Job: one of three identical pistons stacked nose to tail, which add thrust to a small air cylinder. 900 a year.

Measure from the front end. The pistons repeat every 15 mm, so each front end bears on the back of the next one forward; the foremost bears on a 16 mm steel head with two flats, 14 across. A tie rod runs through all three: 10 mm across at the foremost front end, 8 mm elsewhere. An O-ring on the 10 mm part seals in the piston's bore, and an M8 thread at the rear end, screwed into the cylinder's rod, clamps the three pistons together. Air comes along the gap round the 8 mm part and has to get out behind each piston, past the 16 mm end of the piston or rod that follows.

The rear part works in a 46 mm bore with 6 mm of stroke. On the two rear pistons the front part slides through a plate with a 16.1 mm hole and an O-ring for 16 mm; on the foremost it works in a 17 mm bore. Pressure is up to 0.7 MPa on the back, and the foremost front end passes on 3,950 N in all. The air may be damp.

Damp air and a sliding fit favour brass C360, which also turns fast at this number.

The shape is a mushroom: a 16 mm stem, 11 long, and a head 4 thick, together the 15 mm pitch. The head is 45.9 across in its 46 bore. A groove 2 wide and 1.25 deep takes a 1.5 mm O-ring, with 1 mm of metal on each side.

The bore is 10 throughout, so any piston can sit foremost, and the 8 mm rod leaves an air gap of 1 mm. A slot 3 wide, 1.5 deep and 25 long across the back lets air out from under the next stem, which covers only 16 mm.

The foremost stem is the loaded place. Inside its chamfers and the steel head's flats about 78 mm² bear, so 3,950 N gives 51 MPa. The tie rod's pull comes on top. Tightened to 6 N m, its M8 thread pulls about 6 / (0.2 × 0.008) = 3,750 N, and 7,700 N in all gives at most 99 MPa. This brass carries that: half-hard bar of this size yields at about 140 MPa. The usual 25 N m for an M8 screw would bring 250 MPa and crush the stem, so the assembly drawing must state 6 N m for the tie rod.

The part in OpenSCAD (millimetres):

```openscad
// Booster piston.

$fn = 96;

GLAND = 1.3;
GLAND_W = 2;
STACK_T = 15;
STAGE_BORE = 46;
PISTON_T = 4;
PISTON_BORE = 10;
PISTON_PLAY = 0.1;
AIR_WAY = 3;
AIR_DEPTH = 1.5;
AIR_L = 25;
CLAMP_ROD = 16;
eps = 0.01;

// A turned outline as (radius, z) points, with its chamfers.
// Each row is [diameter, z] or [diameter, z, chamfer].
function chamfered(rows) =
    let (n = len(rows), points = [for (row = rows) [row[0] / 2, row[1]]])
    [
        for (k = [0 : n - 1])
            let (p = points[k], size = rows[k][2])
            each is_undef(size)
                ? [p]
                : [
                    for (j = [(k + n - 1) % n, (k + 1) % n])
                        p + (points[j] - p) * size / norm(points[j] - p)
                ]
    ];

STEM_L = STACK_T - PISTON_T;
PISTON_OUT = [
    [CLAMP_ROD, 0, 0.5],
    [CLAMP_ROD, STEM_L],
    [STAGE_BORE - PISTON_PLAY, STEM_L, 0.2],
    [STAGE_BORE - PISTON_PLAY, STACK_T, 0.2]
];
PISTON_IN = [[PISTON_BORE, STACK_T], [PISTON_BORE, 0, 0.5]];
PISTON_GLAND = [STAGE_BORE, STEM_L + (PISTON_T - GLAND_W) / 2];

module turned(rows, glands = []) {
    rotate_extrude()
        difference() {
            polygon(chamfered(rows));
            for (g = glands)
                translate([g[0] / 2 - GLAND, g[1]])
                    square([2 * GLAND, GLAND_W]);
        }
}

module slot(length, width) {
    hull()
        for (side = [-1, 1])
            translate([side * (length - width) / 2, 0])
                circle(d = width);
}

module piston() {
    difference() {
        turned(concat(PISTON_OUT, PISTON_IN), glands = [PISTON_GLAND]);
        translate([0, 0, STACK_T - AIR_DEPTH])
            linear_extrude(AIR_DEPTH + eps)
                slot(AIR_L, AIR_WAY);
    }
}

piston();
```
